Each side of a mobile robot has a rocking wheel arm whose tail must be stopped at the top of its swing by a polyurethane buffer. This part holds that buffer.
- It is welded to the outer face of a vertical side web.
- The buffer hangs below it: 25 mm in diameter, with an M6 stud 6 mm long, on an upright axis 17 mm out from the web.
- The tail pushes the buffer straight up with up to 2.4 kN.
- The drive wheel's inner face is 35 mm from the web, and nothing may touch it.
- Dry indoor use; it is coated with the chassis.
- Two per robot, 600 a year.

A short cantilever is all this needs. I saw it from flat bar in S235, which welds readily, and drill and tap one hole.

The piece is 30 mm along the web, 28 mm deep and 12 mm thick. The buffer's push bends it at the weld with 2,400 N x 17 mm = 41 N m. The section there has a modulus of 30 x 12² / 6 = 720 mm³, so the stress is 57 MPa, a quarter of yield.

A depth of 28 mm leaves 7 mm to the wheel. The buffer's rim overhangs the end by 1.5 mm, which I accept, since nearly all of its face is backed. The M6 thread goes right through, so it needs no depth control and the 6 mm stud cannot bottom.

CAD program (OpenSCAD, mm):

```openscad
// Buffer ledge.

$fn = 96;

WEB_Y = 222;
WEB_T = 8;
WEB_OUT = WEB_Y + WEB_T;
BUFFER_Y = 247;
LEDGE_SIZE = [30, 28, 12];
LEDGE_THREAD = [0, BUFFER_Y - WEB_OUT];
eps = 0.01;

difference() {
    translate([-LEDGE_SIZE[0] / 2, 0, 0])
        cube(LEDGE_SIZE);
    translate([LEDGE_THREAD[0], LEDGE_THREAD[1], -eps])
        cylinder(d = 6, h = LEDGE_SIZE[2] + 2 * eps);
}
```
